The rear wall of our robot vacuum's top shell has an opening just above the exhaust slots. We need a part that closes it flush, so that air leaves only through the slots below.

Heights are from the joint between top shell and chassis; radii are from the body's upright axis.
- Wall: outer radius 146.5 mm at the joint, leaning inward by 0.8°, 2.3 mm thick.
- Opening: starts at the joint, 54.6 mm wide there and 54.0 at its top, 14.3 high, with upper corners of about 3 mm radius.
- Inside, chassis walls reach out to radius 142.7. They end 3.3 above the joint.

The part stays in for good and carries only slight air pressure, but fingers will press on it. It is in plain view. 50,000 a year.

The face has to continue a curved, leaning wall, so I revolve the same profile: radius 146.5 mm, 0.8° of lean, 2.3 thick. It is 54 mm wide at the joint and 14 high, which leaves a gap of 0.3 at the sides and top.

A finger's push must not send it inward, and glue needs a hidden surface. A flange behind the face gives the glue that surface. It reaches 3.5 mm past the outline, so 3.2 mm of it lies against the inside of the shell. It also runs 2 mm in behind the face's edge and is 1.4 thick, so its inner face is at radius 142.8 at the joint and, with the lean, at 142.75 where the chassis walls end: just clear of their 142.7. Along the joint the flange ends flush, because the chassis is there.

The flange itself is no stop against a push, which moves it away from the shell: the glue must hold. It has about 285 mm² at the sides and top, so a firm push of 50 N is 0.18 MPa on average. If the push lands on the bottom edge, the glue at the lower corners sees about 1.5 MPa. Well-cemented ABS holds several times that, provided that the glue runs along the whole flange.

It is moulded in ABS, like the shell it is glued to. The mould parts along the front of the flange and opens straight to the rear, so no slide is needed.

If the flange ran behind the whole face, the two together would be 3.7 of solid ABS with a rim of only 1.4, and the visible face would sink as it cools. So the back has a pocket 1.7 deep that ends 2 mm inside the face's outline all round, along the joint too; this leaves the face 2.0 thick and opens with the mould.

The model, in build123d:

```python
"""Exhaust cover. z = 0 is the floor under the robot; the joint between top shell and chassis is at z = 22 (SEAM_Z). The face looks toward +x."""

import math
from build123d import *

WALL = 2
DRAFT = 0.6
SEAM_Z = 22
DECK_Z = 68
BODY_R = 146.5
REAR_WALL = 2.3
COVER_W, COVER_TOP = 54, 36  # exhaust cover in the rear wall


def slope(height, draft=DRAFT):
    return abs(height) * math.tan(math.radians(draft))


def drafted(sketch, z0, z1, draft=DRAFT, mode=Mode.ADD, at=(Location(),), twin=False):
    """Extrudes a sketch from z0 to z1, narrowing on its way. twin: once more on the other side of y = 0."""
    way = Vector(0, 0, abs(z1 - z0))
    faces = [face if face.normal_at().Z > 0 else -face for face in sketch.faces()]
    solids = [Solid.extrude_taper(face, way, draft) if draft else Solid.extrude(face, way) for face in faces]
    solids = [(solid if z1 > z0 else solid.mirror(Plane.XY)).moved(place * Pos(0, 0, z0)) for solid in solids for place in at]
    add(solids + [solid.mirror(Plane.XZ) for solid in solids if twin], mode=mode)


def block(x0, x1, y0, y1, z0, z1, r=0, draft=DRAFT, **how):
    """A pad or pocket that has these sizes at z1 and widens toward z0."""
    grow = slope(z1 - z0, draft)
    with BuildSketch() as outline:
        with Locations(((x0 + x1) / 2, (y0 + y1) / 2)):
            Rectangle(abs(x1 - x0) + 2 * grow, abs(y1 - y0) + 2 * grow)
        if r:
            fillet(outline.vertices(), r + grow)
    drafted(outline.sketch, z0, z1, draft, **how)


def turned(points, x=0, mode=Mode.ADD, between=None, fillets=(), draft=0):
    """Revolves (radius, z) points about the upright through x. between: only what lies between these two x, whose cuts open upward by draft."""
    with BuildPart() as body:
        with BuildSketch(Plane.XZ) as section:
            Polygon(*points, align=None)
            for corner, radius in fillets:
                fillet(section.vertices().sort_by_distance((*points[corner], 0))[0], radius)
        revolve(axis=Axis.Z)
        if between:
            lean = slope(SEAM_Z, draft)
            block(between[0] - x + lean, between[1] - x - lean, -200, 200, 100, 0, draft=draft, mode=Mode.INTERSECT)
    add(body.part.moved(Pos(x, 0, 0)), mode=mode)


def shell_wall(inset, top=DECK_Z):
    """(radius, z) of the rear wall, that far inside its outer face, from the seam up."""
    return [(BODY_R - inset, SEAM_Z), (BODY_R - inset - slope(top - SEAM_Z, 0.8), top)]


def exhaust_outline(gap):
    with BuildSketch(Plane.YZ.offset(135)) as outline:
        Polygon((-COVER_W / 2 - gap, SEAM_Z), (COVER_W / 2 + gap, SEAM_Z), (COVER_W / 2 + gap - 0.3, COVER_TOP + gap), (-COVER_W / 2 - gap + 0.3, COVER_TOP + gap), align=None)
        fillet(outline.vertices().group_by(Axis.Y)[-1], 3)
    return outline.sketch


with BuildPart() as cover:
    turned([*shell_wall(0), *shell_wall(REAR_WALL)[::-1]])
    extrude(exhaust_outline(0), 15, mode=Mode.INTERSECT)
    with BuildPart(mode=Mode.PRIVATE) as flange:
        turned([*shell_wall(REAR_WALL), *shell_wall(REAR_WALL + 1.4)[::-1]])
        extrude(exhaust_outline(3.5), 15, mode=Mode.INTERSECT)
    add(flange.part)
    with BuildPart(mode=Mode.PRIVATE) as pocket:  # thins the face from behind, so that it doesn't sink
        turned([*shell_wall(WALL), *shell_wall(REAR_WALL + 2)[::-1]])
        extrude(exhaust_outline(-WALL), 15, mode=Mode.INTERSECT)
        block(130, 150, -30, 30, SEAM_Z, SEAM_Z + WALL, draft=0, mode=Mode.SUBTRACT)  # leaves a rim along the joint
    add(pocket.part, mode=Mode.SUBTRACT)

result = cover.part
```
